This body of a three-jaw pneumatic gripper, 1,000 a year, holds 6.5 bar and guides the moving parts; heights run from its underside, angles from jaw 1. Jaws at 0, 120 and 240° (flange 18.44 × 8.94 mm, neck 10.5) slide radially at height 23.2 under 260 N outward at height 103, driven by a 13.94 mm rod (sealed by a 14 × 1.78 mm X-ring) whose 33 mm head has 10 mm arms and works between heights 20 and 36.5, while a 45 mm piston stops at 7.5 and its spring (34 outside, 27 inside) ends at 16.5. The cap has a 44.89 mm spigot, eight M3 screws at radius 27.5 and 4 mm dowels at −30 and 150° (radius 28); at 60, 180 and 300° come M4 mounting screws (radius 28), M3 cover screws (10.5) and 7.6 mm pusher guides (19), and air uses M5 side fittings or base holes at radius 26, 45° and 75°, with M3 switch-bracket threads 16.5 apart under each jaw.

Jaws, rod and piston all have to line up, so one piece of 7075-T6 carries every guide. It is turned from bar, bored and milled, then hard anodised so that steel can slide on it.

The T-slots are 18.5 × 9 mm. The coat closes them by 0.03 and leaves the jaws 0.03 of play. Above them 5.3 mm of metal takes the jaws' tilting load.

The rod's guide is a 21 mm boss that hangs from the cylinder's roof inside the spring. That gives 12 mm of guide for only 3 mm of height above the roof, and the boss's end stops the piston. A 26 mm collar centres the spring.

The head's opening is a star with 10.8 mm arms, because a round one would cut away the cover screws' threads. Port B's drilling runs in above the roof and down through it; port A's runs down to the cap. Flats at 28.7 mm carry the brackets, and flutes above and below them clear the switches. Pockets 7.4 mm wide take the M4 heads.

The model, in FreeCAD:

```python
"""Housing."""

import math
from math import cos, hypot, radians, sin, tan

import FreeCAD as App
import Part
from FreeCAD import Vector

BODY_D = 64
BODY_R = BODY_D / 2
JAW_ANGLES = (0, 120, 240)
BETWEEN = 60
BEVEL_ANGLES = tuple(a + BETWEEN for a in JAW_ANGLES)
EDGE = 0.3  # broken edges and lead-ins
BORE_D, ROD_D = 45, 14
HOUSING_H = 37.5
RIM_CHAMFER = 0.8
BEVEL_X, BEVEL_ANGLE = 23.4, 30
BORE_DEPTH = 16.5
SEAL_LEAD_L, SEAL_LEAD = 1, 0.4  # lead-in that a seal passes
BOSS_D, BOSS_Z = 21, 7.5  # the stem's guide hangs from the cylinder's roof, and its end is the upper stop
COLLAR_D, COLLAR_H, COLLAR_CHAMFER = 26, 2.5, 0.5  # centres the spring, here and in the piston
ROD_GROOVE_D, ROD_GROOVE_W, ROD_GROOVE_Z = 17, 2.15, 12.5
STAR_Z, STAR_X, STAR_D = 19.5, 15, 15.5  # the wedge's pocket: floor, centre of each round end, middle bore
SLOT_Z, SLOT_W, SLOT_H, SLOT_NECK = 23.2, 18.5, 9, 10.8
SLOT_HUB_D = 24.6  # where the three T-slots meet
TOP_BORE_D, TOP_BORE_R = 7.6, 19  # guides of the optional pusher star
TOP_BORE_DEPTH = 14
SIDE_BORE_D, SIDE_BORE_Y, SIDE_BORE_Z = 7.5, 16.3, 30
SIDE_BORE_X = 20
MOUNT_R, MOUNT_HOLE = 28, 4.5  # PCD 56, for ISO 4762 M4 from above
POCKET_W, POCKET_Z, POCKET_CHAMFER = 7.4, 20.5, 0.5
POCKET_TAPER = 0.4  # share of the chamfer that is left at the pocket's tip
FLAT_X, FLAT_Z, FLAT_H, FLAT_FILLET, LEDGE_CHAMFER = 28.7, 4.5, 15.6, 0.5, 0.5
SENSOR_THREAD, SENSOR_PITCH, SENSOR_MOUTH = 3, 16.5, 4.2
SENSOR_Z = FLAT_Z + FLAT_H / 2
SENSOR_TAP, SENSOR_DRILL = 4.8, 5.8
FLUTE_R, FLUTE_X = 7, 36  # clears a proximity switch; flat and flute repeat at jaws 2 and 3
PORT_SPREAD = 15
PORT_A, PORT_B = (BETWEEN - PORT_SPREAD, 7.8), (BETWEEN + PORT_SPREAD, 18.5)  # angle, height
PORT_THREAD, PORT_MOUTH, SPOT_D, SPOT_R, SPOT_CHAMFER = 5, 6, 12, 31, 0.4  # M5 pneumatic port
PORT_TAP, PORT_DRILL = 5.3, 6.6
AIR_D, AIR_R, AIR_ROOF_R = 2, 26, 20  # drillings to the base and through the cylinder's roof
AIR_CROSS_D, AIR_CROSS_R = 2.4, 18.5  # drilling inward from port B
CAP_SCREW = 3
CAP_SCREW_R = 27.5
CAP_SCREW_ANGLES = tuple(BETWEEN + a for a in (-150, -105, -77, -32, 32, 77, 105, 150))
CAP_TAP, CAP_DRILL = 6.5, 7.8
DOWEL_D, DOWEL_L, DOWEL_ANGLES = 4, 12, (BETWEEN - 90, BETWEEN + 90)
DOWEL_SEAT_D, DOWEL_DEPTH, DOWEL_CHAMFER = DOWEL_D - 0.02, DOWEL_L / 2, 0.5  # pressed into the housing
SEAT_STOCK = 0.2  # a pin's hole is drilled this much narrower, then reamed or ground
COVER_SCREW = 3
COVER_SCREW_R = 10.5
COVER_SCREW_MOUTH = 4.4
PITCH = {3: 0.5, 4: 0.7, 5: 0.8, 6: 1}  # ISO metric coarse
DRILL_POINT = 140
FAR = 80  # a cut that goes through everything
NEAR = 0.01  # within this, an edge lies on a face
UP, DOWN = Vector(0, 0, 1), Vector(0, 0, -1)


def polar(r, angle, z=0):
    return Vector(r * cos(radians(angle)), r * sin(radians(angle)), z)


def turned(shape, angle):
    """A copy turned about the housing's axis."""
    return shape.rotated(Vector(0, 0, 0), UP, angle)


def polygon(points):
    """A flat face with these corners."""
    return Part.Face(Part.makePolygon(points + points[:1]))


def beyond(x):
    """All that lies farther out than x."""
    return Part.makeBox(FAR, 2 * FAR, 2 * FAR, Vector(x, -FAR, -FAR))


def slotted(x1, x2, width, z, height):
    """An upright slot along x, with its round ends centred on x1 and x2."""
    r = width / 2
    a, b = Vector(x1, -r, z), Vector(x2, -r, z)
    c, d = Vector(x2, r, z), Vector(x1, r, z)
    wire = Part.Wire([
        Part.LineSegment(a, b).toShape(),
        Part.Arc(b, Vector(x2 + r, 0, z), c).toShape(),
        Part.LineSegment(c, d).toShape(),
        Part.Arc(d, Vector(x1 - r, 0, z), a).toShape(),
    ])
    return Part.Face(wire).extrude(Vector(0, 0, height))


def drilled(place, inward, d, depth):
    """Blind hole that ends in the drill's point."""
    point = d / 2 * tan(radians(90 - DRILL_POINT / 2))
    return Part.makeCylinder(d / 2, depth, place, inward).fuse(
        Part.makeCone(d / 2, 0, point, place + inward * depth, inward))


def tapped(place, inward, d, tap, drill, mouth=None):
    """Blind thread with its core hole and countersunk mouth."""
    sink = (mouth - d) / 2 if mouth else EDGE
    return drilled(place, inward, d - PITCH[d], drill).fuse([
        Part.makeCylinder(d / 2, tap, place, inward),
        Part.makeCone(d / 2 + sink, d / 2, sink, place, inward),
    ])


def pin_seat(place, inward, d, fit, depth, runout, mouth):
    """Press fit whose flat floor stops the pin; the fit ends where the pin's chamfer begins."""
    return Part.makeCylinder((d - SEAT_STOCK) / 2, depth, place, inward).fuse([
        Part.makeCylinder(fit / 2, depth - runout, place, inward),
        Part.makeCone(mouth / 2, fit / 2, (mouth - fit) / 2, place, inward),
    ])


def countersunk(place, inward, r, mouth_r, depth):
    """Flat-bottomed hole with a 90 degree countersink."""
    return Part.makeCylinder(r, depth, place, inward).fuse(
        Part.makeCone(mouth_r, r, mouth_r - r, place, inward))


def pocket_rim(offset):
    """Half width and tip radius of a mounting pocket's chamfer, at that distance outside the bevel."""
    grown = POCKET_CHAMFER + offset
    return POCKET_W / 2 + grown, MOUNT_R - POCKET_W / 2 - POCKET_TAPER * grown


lean, collar = radians(BEVEL_ANGLE), BORE_DEPTH - COLLAR_H


def on_bevel(x, y, offset=0):
    """A point on the bevel at angle 0, or that far outside it; y is up the slope."""
    return Vector(BEVEL_X + offset * cos(lean) - y * sin(lean), x,
                  HOUSING_H + offset * sin(lean) + y * cos(lean))


# Round body with cylinder, spring collar, guide boss, rod bore and seal groove
profile = [
    (BORE_D / 2 + SEAL_LEAD, 0), (BODY_R - EDGE, 0), (BODY_R, EDGE), (BODY_R, HOUSING_H - RIM_CHAMFER),
    (BODY_R - RIM_CHAMFER, HOUSING_H), (STAR_D / 2, HOUSING_H), (STAR_D / 2, STAR_Z), (ROD_D / 2 + EDGE, STAR_Z),
    (ROD_D / 2, STAR_Z - EDGE), (ROD_D / 2, BOSS_Z + EDGE), (ROD_D / 2 + EDGE, BOSS_Z), (BOSS_D / 2, BOSS_Z),
    (BOSS_D / 2, collar), (COLLAR_D / 2 - COLLAR_CHAMFER, collar), (COLLAR_D / 2, collar + COLLAR_CHAMFER),
    (COLLAR_D / 2, BORE_DEPTH), (BORE_D / 2, BORE_DEPTH), (BORE_D / 2, SEAL_LEAD_L),
]
housing = polygon([Vector(x, 0, z) for x, z in profile]).revolve(Vector(0, 0, 0), UP, 360)
housing = housing.cut(Part.makeCylinder(ROD_GROOVE_D / 2, ROD_GROOVE_W, Vector(0, 0, ROD_GROOVE_Z)))

# T-slot, and the pocket of the wedge's arm below it
jaw_cuts = [
    Part.makeBox(FAR, SLOT_W, SLOT_H, Vector(0, -SLOT_W / 2, SLOT_Z)),
    Part.makeBox(FAR, SLOT_NECK, FAR, Vector(0, -SLOT_NECK / 2, SLOT_Z)),
    slotted(0, STAR_X, SLOT_NECK, STAR_Z, SLOT_Z - STAR_Z),
]

# Flat for a sensor bracket, its chamfered ledge, its threads and the flute
flat = Part.makeBox(FAR, 2 * BODY_R, FLAT_H, Vector(FLAT_X, -BODY_R, FLAT_Z))
flat = flat.makeFillet(FLAT_FILLET, [e for e in flat.Edges
                                     if abs(e.CenterOfMass.x - FLAT_X) < NEAR and abs(e.CenterOfMass.y) < NEAR])
jaw_cuts.append(flat)
ledge = polygon([
    Vector(-BODY_R + 2 * LEDGE_CHAMFER, 0, FLAT_Z + LEDGE_CHAMFER),
    Vector(-BODY_R - LEDGE_CHAMFER, 0, FLAT_Z - 2 * LEDGE_CHAMFER),
    Vector(-BODY_R - LEDGE_CHAMFER, 0, FLAT_Z + LEDGE_CHAMFER),
]).revolve(Vector(0, 0, 0), UP, 360)
jaw_cuts.append(ledge.common(beyond(FLAT_X + 2 * FLAT_FILLET)))
for s in (-1, 1):
    jaw_cuts.append(tapped(Vector(FLAT_X, s * SENSOR_PITCH / 2, SENSOR_Z), Vector(-1, 0, 0),
                           SENSOR_THREAD, SENSOR_TAP, SENSOR_DRILL, SENSOR_MOUTH))
jaw_cuts.append(Part.makeCylinder(FLUTE_R, SLOT_Z, Vector(FLUTE_X, 0, 0)))
jaw_cuts.append(Part.makeCone(FLUTE_R + EDGE, FLUTE_R, EDGE, Vector(FLUTE_X, 0, 0)))
flute_rim = Part.makeCone(FLUTE_R - EDGE, FLUTE_R + 2 * EDGE, 3 * EDGE, Vector(FLUTE_X, 0, FLAT_Z - 2 * EDGE))
jaw_cuts.append(flute_rim.common(beyond(FLAT_X + FLAT_FILLET + EDGE / 2)))

# Side bore, its seam turned to the side that the bevel opens
side_start = Vector(SIDE_BORE_X, SIDE_BORE_Y, SIDE_BORE_Z)
side_bore = Part.makeCylinder(SIDE_BORE_D / 2, FAR, side_start, Vector(1, 0, 0))
jaw_cuts.append(side_bore.rotated(side_start, Vector(1, 0, 0), -60))

for a in JAW_ANGLES:
    for tool in jaw_cuts:
        housing = housing.cut(turned(tool, a))
housing = housing.removeSplitter()

# Bevel, and the mounting pocket with its chamfered rim
bevel = polygon([on_bevel(-FAR, -FAR), on_bevel(FAR, -FAR), on_bevel(FAR, FAR), on_bevel(-FAR, FAR)])
bevel = bevel.extrude(Vector(cos(lean), 0, sin(lean)) * FAR)
pocket = slotted(MOUNT_R, MOUNT_R + POCKET_W, POCKET_W, POCKET_Z, FAR)
sections = []
for offset in (-POCKET_CHAMFER - EDGE, EDGE):
    half, tip = pocket_rim(offset)
    centre = (BEVEL_X + offset * cos(lean) - tip - half) / sin(lean)
    ellipse = Part.Ellipse(on_bevel(0, centre + half / sin(lean), offset),
                           on_bevel(-half, centre, offset), on_bevel(0, centre, offset))
    arc = Part.ArcOfEllipse(ellipse, -math.pi / 2, math.pi / 2).toShape()
    sides = Part.makePolygon([on_bevel(-half, centre, offset), on_bevel(-half, -BODY_R, offset),
                              on_bevel(half, -BODY_R, offset), on_bevel(half, centre, offset)])
    sections.append(Part.Wire([arc] + sides.Edges))
rim = Part.makeLoft(sections, True, True)

for a in BEVEL_ANGLES:
    for tool in (bevel, pocket, rim):
        housing = housing.cut(turned(tool, a))
housing = housing.removeSplitter()

# Chamfered mouths of the side bores and sills of the pockets
for a in JAW_ANGLES:
    outward, across = polar(1, a), polar(1, a + 90)
    mouths = []
    for e in housing.Edges:
        if isinstance(e.Curve, Part.Line):
            continue
        p = e.valueAt((e.FirstParameter + e.LastParameter) / 2)
        from_axis = hypot(p.dot(across) - SIDE_BORE_Y, p.z - SIDE_BORE_Z)
        if p.dot(outward) > SIDE_BORE_X + NEAR and abs(from_axis - SIDE_BORE_D / 2) < NEAR:
            mouths.append(e)
    housing = housing.makeChamfer(EDGE, mouths)
sills = [e for e in housing.Edges if isinstance(e.Curve, Part.Circle)
         and e.Curve.Radius > POCKET_W and abs(e.CenterOfMass.z - POCKET_Z) < NEAR]
housing = housing.makeChamfer(EDGE, sills)

# Where the slots meet, and the holes from above
holes = [Part.makeCylinder(SLOT_HUB_D / 2, SLOT_H, Vector(0, 0, SLOT_Z))]
for a in BEVEL_ANGLES:
    holes.append(countersunk(polar(TOP_BORE_R, a, HOUSING_H), DOWN,
                             TOP_BORE_D / 2, TOP_BORE_D / 2 + EDGE, TOP_BORE_DEPTH))
    holes.append(countersunk(polar(COVER_SCREW_R, a, HOUSING_H), DOWN,
                             COVER_SCREW / 2, COVER_SCREW_MOUTH / 2, HOUSING_H - SLOT_Z - SLOT_H / 2))
    holes.append(Part.makeCylinder(MOUNT_HOLE / 2, HOUSING_H, polar(MOUNT_R, a)))
for a in CAP_SCREW_ANGLES:
    holes.append(tapped(polar(CAP_SCREW_R, a), UP, CAP_SCREW, CAP_TAP, CAP_DRILL))
for a in DOWEL_ANGLES:
    holes.append(pin_seat(polar(MOUNT_R, a), UP, DOWEL_D, DOWEL_SEAT_D, DOWEL_DEPTH, DOWEL_CHAMFER, DOWEL_D + 2 * EDGE))

# Air ports and their drillings
for a, z in (PORT_A, PORT_B):
    holes.append(Part.makeCylinder(SPOT_D / 2, SPOT_D, polar(SPOT_R, a, z), polar(1, a)))
    holes.append(Part.makeCone(SPOT_D / 2, SPOT_D / 2 + 2 * SPOT_CHAMFER, 2 * SPOT_CHAMFER,
                               polar(BODY_R - SPOT_CHAMFER, a, z), polar(1, a)))
    holes.append(tapped(polar(SPOT_R, a, z), polar(-1, a), PORT_THREAD, PORT_TAP, PORT_DRILL, PORT_MOUTH))
    holes.append(drilled(polar(AIR_R, a), UP, AIR_D, z))
a, z = PORT_B
holes.append(drilled(polar(SPOT_R, a, z), polar(-1, a), AIR_CROSS_D, SPOT_R - AIR_CROSS_R))
holes.append(drilled(polar(AIR_ROOF_R, a), UP, AIR_D, z))

for hole in holes:
    housing = housing.cut(hole)

result = housing.removeSplitter()
Part.show(result)
```
